The spindle carries an unbalanced flywheel inside a vibrating sieve's casing. It stands upright; heights are from its lower end.

- 0 to 44 mm: a coupling hub with 19 mm bore and a 6 x 6 x 28 mm key. The hub's end presses on the lower bearing.
- 44 to 59 mm and 134 to 149 mm: 6205 bearings, 25 mm bore, with their outer rings pressed into the housings. The spindle must slide in, and only the lower bearing locates it.
- 80 to 133.5 mm: the flywheel, 28 mm bore, pressed on, with an 8 x 7 x 40 mm key.
- The flywheel pulls sideways with 2,400 N at 105 mm, in a direction that turns with the spindle at 1,400 rpm. Starting torque is 9 N m.
- A fitter must be able to turn and hold it from above with a 10 mm hexagon key.
- A plug closes the casing at 153 mm.
- 150 a year.

The pull turns with the spindle, so it always loads the same side of the inner rings. They can therefore be a sliding fit, and the journals are ground to 24.99 mm.

Between the lower bearing and the wheel is a collar 32 mm across and 21 mm high. The lower inner ring is held between it and the hub, and the wheel is pressed down against its other side. The wheel's seat is 28.04 mm for the press fit. The upper journal has no shoulder against its ring, so that bearing floats.

The bearings share the pull over 90 mm, which bends the spindle with 2,400 × 53.5 × 36.5 / 90 = 52 N m. Counting only the 24 mm round left under the wheel's keyway, the stress is 38 MPa, which is low for C45.

It is turned, milled and ground, 150 mm long. A hexagon socket 12 mm deep is broached in the top, over a deeper pilot hole.

The part in CadQuery (millimetres):

```python
"""Spindle."""

import math

import cadquery as cq

seat_depth = 2
spider_z = 263
motor_z = spider_z + seat_depth
shaft_d = 19
shaft_l = 40
bearing_w = 15
journal_d = 24.99
end_float = 0.5
hub_l = 44
hub_reach = 12
rubber_t = 20
coupling_gap = 4
wheel_bore = 28
wheel_seat_d = 28.04
web_t = 10
wheel_step = 3.5
collar_d, collar_h, socket_af, socket_depth = 32, 21, 10, 12
weight_t = 20
hub_key, wheel_key = (6, 6, 28, 3.5, 2.8), (8, 7, 40, 4, 3.3)  # DIN 6885 A: width, height, length, depth in shaft and in hub
wheel_h = web_t + 2 * weight_t
lower_hub_z = motor_z + shaft_l + hub_reach
spindle_z = lower_hub_z + rubber_t + coupling_gap
lower_bearing_z = spindle_z + hub_l
wheel_z = lower_bearing_z + bearing_w + collar_h
upper_bearing_z = wheel_z + wheel_h + wheel_step + end_float


def key_shape(key, shaft, z):
    """A round-ended key as it lies in its shaft, on the +x side, with its middle at z."""
    width, height, length, deep, _ = key
    return (
        cq.Workplane("YZ")
        .workplane(offset=shaft / 2 - deep)
        .center(0, z)
        .slot2D(length, width, 90)
        .extrude(height)
    )


def spindle_steps():
    """Diameter and upper end of each step, from the coupling upward."""
    ends = ((shaft_d - 0.01, spindle_z + hub_l + 0.5), (journal_d, wheel_z - collar_h), (collar_d, wheel_z), (wheel_seat_d, upper_bearing_z - 1), (journal_d, upper_bearing_z + bearing_w + 1))
    return [(d, z - spindle_z) for d, z in ends]


part = cq.Workplane("XY")
low = 0
for d, high in spindle_steps():
    part = part.union(cq.Workplane("XY", origin=(0, 0, low)).circle(d / 2).extrude(high - low))
    low = high

socket = (
    cq.Workplane("XY", origin=(0, 0, high))
    .polygon(6, socket_af / math.cos(math.pi / 6))
    .extrude(-socket_depth)
)

result = (
    part.faces("<Z or >Z").edges().chamfer(1)
    .faces(">Z").workplane().hole(socket_af + 0.2, socket_depth + 4)
    .cut(socket)
    .cut(key_shape(hub_key, shaft_d, hub_l / 2))
    .cut(key_shape(wheel_key, wheel_bore, wheel_z + wheel_h / 2 - spindle_z))
)
```
